- Supports a taped 150 mm silicon wafer while it is sawn into dies, and lets vacuum hold all of it down, loose dies included.
- Sits in a stainless chuck body. Datum: the pocket's floor, z = 0, on the chuck's axis.
- Pocket: 160 across, 6 deep, with a sharp inner corner. Ring grooves in its floor, 3 wide, bring the vacuum; the lands between them are free for bonding.
- The tape seals on the rim around the pocket. Plate and rim are lapped as one face, flat within 0.005.
- Load: 60 kPa of vacuum over the face, and 10 N from the blade.
- Water and silicon slurry, 20 to 25 °C.
- One per machine, 200 a year.

Grooves alone would leave small dies on the lands between them without vacuum, so the whole face has to pass air. Open-pored alumina does this with pores of 10 to 25 microns. It is hard enough to lap flat and does not mind water or slurry.

The plate is pressed, fired and ground all over. At 159.9 mm across it has 0.05 mm of room a side for glue and for the steel, which shrinks more than the alumina in the cold. It fills the pocket's 6 mm, and a 1 mm chamfer below clears the sharp corner.

Glue goes on the lands only, so the grooves stay open. The plate spans just 3 mm over each groove, half its own thickness, and hardly bends there. Over its face the vacuum pulls 0.0201 m² × 60,000 Pa = 1,200 N, far above the blade's 10 N.

The part in CadQuery (millimetres):

```python
"""Porous plate."""

import cadquery as cq

porous_d = 160
porous_t = 6

result = (
    cq.Workplane("XY")
    .circle(porous_d / 2 - 0.05)
    .extrude(porous_t)
    .faces("<Z")
    .edges()
    .chamfer(1)
)
```
